Design the strip that makes an air bellows curl a finger. It is sewn by its edges to a glove's cloth, over the back of the hand and on along the finger, where the cloth is a stall 24 mm wide, and must bend easily but hardly stretch. Five clips and an end anchor stand on it and hold the bellows' axis 14 mm above the cloth. Measured along the strip from the clip at the finger's root, they stand at -43.5, -21, 0, 20, 40 and 60 mm. Each has a foot 8 x 13 mm, its underside 3.4 mm above the cloth, and below it a 4.4 mm stud ending in a 6 mm head, 1 mm thick, level with the cloth. The bellows pulls the strip with up to 13.5 N. A fist bends each of the five spans by 36°; at rest the three beyond the root are half closed, at about 21° each. We need 90,000 a year, for use against a warm, damp hand.

TPU of about 90 Shore A bends for every stroke and still holds a snapped-in stud. The strip is injection moulded in one piece, 114 mm long, so no joint has to flex.

The web is 14.5 x 1.5 mm. With its hems the section is 27.8 mm², so 13.5 N makes only 0.5 MPa and the stretch stays small. The hems are 0.8 mm thick and bring the width to 22 mm. They give a needle something thin to sew through and stay inside the 24 mm stall.

Each foot stands in a cup 10.3 mm long and 16 mm wide, with 0.05 mm of play a side. A 2.4 mm floor fills the gap between foot and stud head. Short cups leave 10.7 mm of free web in a 21 mm span; at 36° its surface strains by about 5%.

The part beyond the root is moulded at its resting curl, 21° a span, so those spans bend only 15° more to reach a fist.

CAD program (build123d, mm):

```python
"""Finger backbone. Origin on the bellows' axis, 14 mm above the cloth, at the clip at the finger's root; x toward the fingertip, z away from the hand."""

from collections import namedtuple
from math import degrees, radians, sqrt, tan
from build123d import *

DRAFT = 1
RIB_DRAFT = 0.6
PLAY = 0.1  # between mouldings: a side round the stud's head, half of it a side round foot and stud
BASE = (Align.CENTER, Align.CENTER, Align.MIN)
Size = namedtuple("Size", "spans pitch curl deep loop extension flexion")
SIZES = {
    "finger": Size((24, 22.5, 21), 20, 21, 16, 21, 15, 105),
    "little": Size((22.5, 21, 20), 17.5, 20, 15, 15, 10, 105),
    "thumb": Size((24, 22.5), 16.5, 8, 18, 14.5, 15, 90),
}
LEVER = 14  # bellows' axis above the cloth
CLIP_L = 8
CLIP_W = 13
SOCKET_FLOOR = 3.4
STUD_D = 4.4
STUD_HEAD_D = 6
STUD_HEAD_T = 1
WEB_W, WEB_T, HEM_W, HEM_T = 14.5, 1.5, 22, 0.8
SOCKET_L, SOCKET_W, SOCKET_TOP, BUTTON_D = 10.4, 16, -8.6, 3.4
FOOT_Z = SOCKET_FLOOR - LEVER
Fold = namedtuple("Fold", "at way angle radius")
CLOTH = 2
STALL_W = 24
TOE_R = 2
TOE_FLAT = 2.2
POCKET_R, POCKET_BACK, LOOP_L = 8, 12, 11  # POCKET_BACK: from the backbone's end to the pocket's middle


def arch(size):
    """Radius of the backbone's underside at rest."""
    return size.pitch / radians(size.curl)


def along(size, x):
    """On the bellows' axis, x along the backbone from the digit's origin."""
    return Pos(x) if x <= 0 else Pos(0, 0, -LEVER - arch(size)) * Rot(0, degrees(x / arch(size)), 0) * Pos(0, 0, LEVER + arch(size))


def stations(size):
    """Where the bellows is held, along the backbone's line: first in a base block behind the strip and clear of it, then in the clips and the tip anchor."""
    return [-sum(size.spans[k:]) for k in range(len(size.spans))] + [size.pitch * k for k in range(4)]


def backbone_end(size):
    return stations(size)[-1] + SOCKET_L / 2


def point(place, x=0, y=0, z=0):
    return list((place * Pos(x, y, z)).position)


def turned(profile):
    """Corners (x, r) turned about X."""
    return Solid.revolve(Face(Wire.make_polygon([(x, r, 0) for x, r in profile])), 360, Axis.X)


def upright(profile):
    """Corners (z, r) turned about Z."""
    return Rot(0, -90, 0) * turned(profile)


def post(x, y, z0, z1, d, draft=RIB_DRAFT):
    """A round boss or hole from its root at z0 to its tip at z1, where it is d across."""
    return Solid.make_cone(d / 2 + abs(z1 - z0) * tan(radians(draft)), d / 2, abs(z1 - z0), Plane((x, y, z0), z_dir=(0, 0, z1 - z0)))


def blank(corners):
    """A flat face from corners (x, y, radius)."""
    face = Face(Wire.make_polygon([(x, y, 0) for x, y, _ in corners]))
    for x, y, radius in corners:
        if radius:
            face = face.fillet_2d(radius, [face.vertices().sort_by_distance((x, y, 0))[0]])
    return face


def allowance(fold, thickness):
    return radians(abs(fold.angle)) * (fold.radius + thickness / 2)


def fold_line(fold):
    return Pos(*fold.at) * Rot(0, 0, fold.way)


def carried(fold, thickness, share=1):
    """Where a fold takes the cloth that lies a share of the way through it."""
    length, centre = allowance(fold, thickness), thickness + fold.radius if fold.angle > 0 else -fold.radius
    return fold_line(fold) * Pos(-length / 2, 0, centre) * Rot(0, -fold.angle * share, 0) * Pos(length / 2 - length * share, 0, -centre) * fold_line(fold).inverse()


def lying(x, y, thickness, run):
    """Where a run of folds takes a point of the flat cloth."""
    place = Pos()
    for fold in run:
        share = (fold_line(fold).inverse() * Pos(x, y)).position.X / allowance(fold, thickness) + 0.5
        if share > 0:
            place *= carried(fold, thickness, min(share, 1))
    return place * Pos(x, y)


def between(face, line, x0, x1):
    found = face.intersect(line * Pos((x0 + x1) / 2) * Face.make_rect(x1 - x0, 900))
    return found.faces() if found else []


def folded(face, thickness, *runs, under=0, over=0):
    """A flat face as cloth, laid over its folds. Each run of folds leads away from the part that stays flat."""
    def slab(flat):
        return Solid.extrude(Pos(0, 0, -under) * flat, (0, 0, under + thickness + over))

    def rolled(zone, fold):
        line, length, ribs = fold_line(fold), allowance(fold, thickness), []
        for share in (k / 6 for k in range(7)):
            x = length * (share - 0.5)
            cut = between(line.inverse() * zone, Pos(), x - 1e-4, x + 1e-4)[0].bounding_box()
            rib = Wire.make_polygon([(x, cut.min.Y, -under), (x, cut.max.Y, -under), (x, cut.max.Y, thickness + over), (x, cut.min.Y, thickness + over)])
            ribs.append(carried(fold, thickness, share) * line * rib)
        return Solid.make_loft(ribs)

    parts = []
    for run in runs:
        place, rest = Pos(), Compound([face])
        for fold in run:
            line, half = fold_line(fold), allowance(fold, thickness) / 2
            near = between(rest, line, -500, -half)
            if fold is run[0]:
                face = near[0]
            else:
                parts += [place * slab(flat) for flat in near]
            parts += [place * rolled(zone, fold) for zone in between(rest, line, -half, half)]
            place, rest = place * carried(fold, thickness), Compound(between(rest, line, half, 500))
        parts += [place * slab(flat) for flat in rest.faces()]
    return slab(face).fuse(*parts, tol=2e-3).solid()


def pocket_middle(size):
    return backbone_end(size) - POCKET_BACK


def stall_folds(size):
    """A stall arches under its backbone; then its toe turns down over the fingertip, square to the pocket."""
    bow = Fold((0, 0), 0, -degrees(backbone_end(size) / arch(size)), arch(size) - CLOTH)
    toe = Fold((0, 0), 0, degrees(POCKET_BACK / arch(size)) - 90, TOE_R)
    return [bow._replace(at=(allowance(bow, CLOTH) / 2, 0)), toe._replace(at=(allowance(bow, CLOTH) + TOE_FLAT + allowance(toe, CLOTH) / 2, 0))]


def toe_sizes(size):
    """The flat stall's length, which takes its toe to the pocket's floor, and the length of the pocket that it shuts."""
    run = stall_folds(size)
    past = run[1].at[0] + allowance(run[1], CLOTH) / 2
    x, _, z = point(along(size, pocket_middle(size)).inverse() * Pos(0, 0, -LEVER - CLOTH) * lying(past, 0, CLOTH, run), z=CLOTH)
    return past + z + LEVER + size.deep, 2 * x


def sling_blank(size, length):
    """Outline and folds of a palm-side sling, whose edges are overlocked to the arched edges of the stall."""
    roll = Fold((0, 0), 0, 90, POCKET_R)
    flat, bend = STALL_W / 2 - POCKET_R, allowance(roll, CLOTH)
    edge = [(x, flat + bend + size.deep - POCKET_R - arch(size) + sqrt(arch(size) ** 2 - x ** 2)) for x in (length * k / 6 for k in range(-3, 4))]
    corners = [(x, -y, 0) for x, y in edge] + [(x, y, 0) for x, y in edge[::-1]]
    return corners, [[roll._replace(at=(0, side * (flat + bend / 2)), way=90 * side)] for side in (1, -1)]


def pocket_length(size):
    return toe_sizes(size)[1]


def make_sling(kind, length):
    corners, runs = sling_blank(SIZES[kind], length)
    with BuildPart() as sling:
        add(folded(blank(corners), CLOTH, *runs))
    return sling.part


def make_pocket(kind):
    return make_sling(kind, pocket_length(SIZES[kind]))


def make_loop(kind):
    return make_sling(kind, LOOP_L)


def socket():
    """The cup of the backbone that a foot stands in; and the room in it for foot, stud and head."""
    seat, hole, head = STUD_HEAD_T - LEVER, STUD_D / 2 + PLAY / 2, STUD_HEAD_D / 2 + PLAY
    with BuildPart() as cup:
        with BuildSketch(Plane.XY.offset(-LEVER)):
            RectangleRounded(SOCKET_L - 0.1, SOCKET_W, 1)
        extrude(amount=LEVER + SOCKET_TOP, taper=DRAFT)
    with BuildPart() as room:
        with Locations((0, 0, FOOT_Z)):
            Box(CLIP_L + PLAY, CLIP_W + PLAY, SOCKET_TOP + 1 - FOOT_Z, align=BASE)
        add(upright([(FOOT_Z, 0), (FOOT_Z, hole), (seat, hole), (seat, head), (-LEVER - 1, head), (-LEVER - 1, 0)]))
    return cup.part, room.part


def web_section():
    """The web that bends, between two thin hems that take the stitches."""
    with BuildSketch() as section:
        with Locations((0, -LEVER)):
            Rectangle(WEB_W, WEB_T, align=(Align.CENTER, Align.MIN))
            Rectangle(HEM_W, HEM_T, align=(Align.CENTER, Align.MIN))
    return section.sketch


def make_backbone(kind):
    """One strip a digit: a web that bends but doesn't stretch, with a socket for each clip and the tip anchor. It is moulded at the curl in which it rests"""
    (cup, room), size, section = socket(), SIZES[kind], Plane.YZ * web_section()
    places = [along(size, x) for x in stations(size)[1:]]
    button = Pos(0, SOCKET_W / 2, FOOT_Z - 0.2) * Rot(-90, 0, 0) * post(0, 0, -0.3, 0.5, BUTTON_D - 1, 30)
    with BuildPart() as backbone:
        extrude(section, stations(size)[1] - SOCKET_L / 2)
        revolve(section, Axis((0, 0, -LEVER - arch(size)), (0, 1, 0)), degrees(backbone_end(size) / arch(size)))
        add([place * Pos(0, 0, 0.02) * cup for place in places] + [places[-1] * button])
        add([place * room for place in places], mode=Mode.SUBTRACT)
    return backbone.part


backbone, pocket, loop = ({kind: make(kind) for kind in SIZES} for make in (make_backbone, make_pocket, make_loop))

result = backbone['finger']
```
